An RC car servo lies in a chassis pocket, and this piece closes it underneath. Take the pocket floor as z 0 and the case's middle as the origin.

- The case above ends at z 3.2, 42.45 x 20.45 mm outside, with 1.2 mm walls. Inside, its end walls meet the screw bosses at y ±5.4, in rounds of 0.6 mm.
- Two prongs of the case, 0.8 mm thick, reach down to z 1.6 at x 10, between the board's edges and the side walls. The cover must stay clear of them.
- Four 2 x 28 mm screws at x ±18.4, y ±7.4 clamp the whole case from below. Their heads are 3.5 mm across and 1.3 high. The thread they hold in starts at z 24.7, and they need 5 mm of it.
- The heads must not touch the pocket floor.
- A circuit board 16 mm wide has its underside at z 2.7, and motor tabs reach down to z 1.9. In a crash the board's edges need catching.
- A rubber grommet for the lead sits in the end wall at x 20.6, centred at z 2.7, in an opening 5.4 x 2.8 mm.

The screws decide the heights. Seated at z 2.1, their tips reach z 30.1, which is 5.4 mm into the thread. The heads then end at z 0.8, inside 3.8 mm counterbores, and the four corners are cut back by 0.7 mm.

It is a shallow tray, injection moulded in PBT with 30% glass. The floor is 1.1 mm thick, which leaves 0.8 mm under the motor's tabs. Four ledges reach 1 mm under the board's long edges and stop 0.3 mm below it, so they touch it only in a knock.

Lips 0.6 mm thick stand 0.6 mm above the seam and set the cover inside the case walls. The two beside the grommet are only 1.1 mm long and end at y ±4.9, where their outer corners clear the rounds at the case's screw bosses by 0.04 mm. With 0.3 mm more at the end toward the screw, those corners would run 0.08 mm into the rounds. The lower part of the grommet's opening is a notch in the rim, open upward, so the mould pulls straight.

CAD program (build123d, mm):

```python
"""Bottom cover."""

from collections import namedtuple
from math import radians, tan
from build123d import *

LENGTH, WIDTH, CORNER = 42, 20, 1  # at the upper seam
LOWER_SEAM = 3.2
UPPER_SEAM = 24.7
SEAM_BEVEL = 0.25
DRAFT = 0.6
STEEP_DRAFT = 2
SHUT_OFF = 3
FLARE = (UPPER_SEAM - LOWER_SEAM) * tan(radians(DRAFT))  # by which the lower seam stands out
OUTPUT_X = 10
RELIEF_DEPTH, RELIEF_R = 0.7, 2.9  # under the four corners
WALL, COVER_WALL, RIB = 1.2, 1.1, 0.9
LIP, LIP_HEIGHT, LIP_PLAY = 0.6, 0.6, 0.04
SCREW_X, SCREW_Y, BOSS_R, FOOT_BOSS_R = 18.4, 7.4, 2, 3.2
CORNERS = [(i * SCREW_X, j * SCREW_Y) for i in (-1, 1) for j in (-1, 1)]
CLEARANCE_D = 2.4
CASE_HEAD_D = 3.5
CASE_SCREW_Z = 2.1
INNER_ROUND = 0.4
Mesh = namedtuple("Mesh", "module pinion wheel shift backlash stout")
MESH_1, MESH_3, MESH_4 = Mesh(0.3, 10, 50, 0.4, 0.06, 0.03), Mesh(0.5, 9, 29, 0.45, 0.04, 0.09), Mesh(0.5, 11, 33, 0.35, 0.03, 0)
SPAN_1, SPAN_2, SPAN_4 = (mesh.module * (mesh.pinion + mesh.wheel) / 2 for mesh in (MESH_1, MESH_3, MESH_4))
CENTRE_X = OUTPUT_X - SPAN_4  # a gear pin in the case above; here it only helps to place the motor
MOTOR_X = CENTRE_X - SPAN_1
MOTOR_L = 18
MOTOR_Z = 21.5
CRADLE_X = MOTOR_X + 5
BOARD_T = 0.8
BOARD_W = 16
BOARD_TOP = MOTOR_Z - MOTOR_L
LEDGE_XS, LEDGE_REACH, LEDGE_GAP = (-13.6, 12.5), 1, 0.3  # ribs that catch the board's edges in a knock
LEAD_Z = 2.7
NECK_W = 5.4
NECK_H = 2.8
END_WALL_X = LENGTH / 2 + FLARE - WALL / 2
UP = (Align.CENTER, Align.CENTER, Align.MIN)


def level(z):
    return Plane.XY.offset(z)


def drafted(plan, height, angle, mode=Mode.ADD):
    """Extrudes a level sketch up or down, with its sides leaning in."""
    with BuildPart() as solid:
        extrude(plan, abs(height), dir=(0, 0, height))
        sides = solid.faces().filter_by(lambda face: abs(face.normal_at().Z) < 0.1)
        draft(sides, Plane(plan.face().center(), z_dir=(0, 0, height)), angle)
    add(solid.part, mode=mode)


def peg(d, z0, z1, at=((0, 0),), draft=DRAFT, mode=Mode.ADD):
    """Round bosses or cored holes along z: d across at z0, narrowing toward z1."""
    height = abs(z1 - z0)
    with Locations(*[Location((x, y, z0), (0 if z1 > z0 else 180, 0, 0)) for x, y in at]):
        if draft:
            Cone(d / 2, d / 2 - height * tan(radians(draft)), height, align=UP, mode=mode)
        else:
            Cylinder(d / 2, height, align=UP, mode=mode)


def rib(x, y, length, width, z_tip, z_root, draft=DRAFT, mode=Mode.ADD):
    """A straight rib or notch, length by width at its tip, widening toward its root."""
    grow = 2 * abs(z_root - z_tip) * tan(radians(draft))
    with BuildSketch(level(z_root)) as root:
        with Locations((x, y)):
            Rectangle(length + grow, width + grow)
    drafted(root.sketch, z_tip - z_root, draft, mode)


def outline(z, grow=0):
    with BuildSketch(level(z)) as plan:
        RectangleRounded(LENGTH + 2 * grow, WIDTH + 2 * grow, CORNER + grow)
    return plan.sketch


def corner_patches(z, r):
    """Four squares that reach from beyond the corners to r inside each case screw."""
    with BuildSketch(level(z)) as plan:
        with GridLocations(2 * (SCREW_X + r), 2 * (SCREW_Y + r), 2, 2):
            RectangleRounded(4 * r, 4 * r, r)
    return plan.sketch


def room(z, inset, boss_r):
    """The plan of the room inside the walls, less the four screw bosses."""
    with BuildSketch(level(z)) as plan:
        Rectangle(LENGTH - 2 * inset, WIDTH - 2 * inset)
        add(corner_patches(0, boss_r), mode=Mode.SUBTRACT)
        fillet([v for v in plan.vertices() if abs(v.X) > SCREW_X + 0.1 or abs(v.Y) > SCREW_Y + 0.1], INNER_ROUND + 0.2)
    return plan.sketch


def hollow(plan, depth, angle):
    """Cores a drafted pocket up or down from a level sketch, with a round corner at its floor."""
    with BuildPart() as core:
        drafted(plan, depth, angle)
        fillet(core.edges().group_by(Axis.Z)[-1 if depth > 0 else 0], INNER_ROUND)
    add(core.part, mode=Mode.SUBTRACT)


def grommet_notch(z, length=2 * WALL, mode=Mode.SUBTRACT):
    """The notch in the end wall, from the lower seam to z."""
    rib(END_WALL_X - WALL + length / 2, 0, length, NECK_W, z, LOWER_SEAM, SHUT_OFF + 1, mode)


inset = WALL - FLARE
with BuildPart() as cover:
    drafted(outline(LOWER_SEAM, FLARE), -LOWER_SEAM, STEEP_DRAFT)
    chamfer(cover.edges().group_by(Axis.Z)[-1], SEAM_BEVEL)
    fillet(cover.edges().group_by(Axis.Z)[0], 0.3)
    for patch in corner_patches(0, RELIEF_R).faces():
        drafted(patch, RELIEF_DEPTH, 50, Mode.SUBTRACT)
    hollow(room(LOWER_SEAM, inset, FOOT_BOSS_R), COVER_WALL - LOWER_SEAM, STEEP_DRAFT)
    # lips that set it in the middle case: one along each side, one at the motor end, two beside the grommet
    lip_x, lip_y = (size / 2 - inset - LIP_PLAY - LIP / 2 - 0.02 for size in (LENGTH, WIDTH))
    lip_top, lip_from, lip_to = LOWER_SEAM + LIP_HEIGHT, CRADLE_X + 2, OUTPUT_X - 2
    rib(-lip_x, 0, LIP, 6, lip_top, COVER_WALL)
    rib(-lip_x - LIP / 2, 0, LIP, 6, LOWER_SEAM, COVER_WALL)  # ties the lip to the wall
    for side in (-1, 1):
        for y, top in ((lip_y, lip_top), (lip_y + LIP / 2, LOWER_SEAM)):
            rib((lip_from + lip_to) / 2, side * y, lip_to - lip_from, LIP, top, COVER_WALL)
        rib(lip_x, side * (SCREW_Y - BOSS_R - 1.05), LIP, 1.1, lip_top, COVER_WALL)  # short, to clear the rounds at the case's screw bosses
        for x in LEDGE_XS:  # ledges under the board
            rib(x, side * (BOARD_W / 2 + 0.2), RIB, 2 * LEDGE_REACH + 0.4, BOARD_TOP - BOARD_T - LEDGE_GAP, COVER_WALL, STEEP_DRAFT)
    grommet_notch(LEAD_Z - NECK_H / 2)
    peg(CASE_HEAD_D + 0.3, RELIEF_DEPTH, CASE_SCREW_Z, CORNERS, STEEP_DRAFT, Mode.SUBTRACT)
    peg(CLEARANCE_D - 0.1, CASE_SCREW_Z, LOWER_SEAM, CORNERS, DRAFT, Mode.SUBTRACT)

result = cover.part
```
